- This pin joins a swinging link to the elbow head of a manipulator arm.
- The head's two cheeks are 20 mm thick and 224 mm apart, with 40 mm reamed bores. As welded, the overall width of 264 mm may be 2 mm out either way.
- Two needle bearings without inner rings, 40 mm bore and 30 mm wide, run straight on the pin. Their middles lie 88 mm to each side of its centre.
- At each end a 60 mm washer, 6 mm thick, is held by an M12 × 25 bolt. It should nip the cheeks, with shims making up the difference in length.
- Load: up to 29 kN per bearing, in opposite directions. Swing: about 43°, many times an hour.
- Volume: 120 a year.

With no inner rings, the needles use the pin as their raceway, so its surface must be hard and ground. 16MnCr5 gives a hard case over a tough core. The end threads must not be brittle, so the pin is case-hardened only between them.

The diameter is 39.97 mm, which slides into the 40 mm bores. Bending is modest: a cheek reaction of about 21 kN acts 34 mm from the bearing's middle, and over a section modulus of 6,280 mm³ that gives about 115 MPa.

The pin is 260 mm long, 4 mm shorter than the nominal fork. A fork that comes out 2 mm narrow is therefore still wider than the pin, and shims fill the gap at each end. A pin of full length would stand proud there, and the washers would clamp the pin instead of the cheeks.

Each M12 thread is 23 mm deep; the bolt uses about 17 mm of it. A 1 mm chamfer leads the pin past the seals.

The part in CadQuery (millimetres):

```python
"""Elbow pin."""

import cadquery as cq

G18, G14, G38, G12 = 9.73, 13.16, 16.66, 20.96  # ISO 228 pipe threads
PITCH = {5: 0.8, 6: 1, 8: 1.25, 10: 1.5, 12: 1.75, 16: 2, 20: 2.5, 24: 3, G18: 0.907, G14: 1.337, G38: 1.337, G12: 1.814}
RUN = 0.03  # off a pin that slides into a bored hole
FORK_GAP = 224
PIN_D = 40
PIN_THREAD_L = 23  # in both ends of a pin, which stay soft that far
END_SHIM = (20, 28, 2)
ELBOW_CHEEK_T = 20


def core(size):
    return round((size - PITCH[size]) * 10 + 0.3) / 10


def tapped(part, size, face, deep, pitches=3):
    """Blind thread down from the middle of a face, drilled so many pitches deeper."""
    return part.faces(face).workplane().cboreHole(core(size), size, deep, deep + pitches * PITCH[size])


def pivot_pin(d, long):
    part = cq.Workplane("XY").circle((d - RUN) / 2).extrude(long / 2, both=True)
    part = part.faces("<Z or >Z").edges().chamfer(1)
    for face in ("<Z", ">Z"):
        part = tapped(part, 12, face, PIN_THREAD_L)
    return part


ELBOW_FORK = FORK_GAP + 2 * ELBOW_CHEEK_T
ELBOW_PIN_L = ELBOW_FORK - 2 * END_SHIM[2]


result = pivot_pin(PIN_D, ELBOW_PIN_L)
```
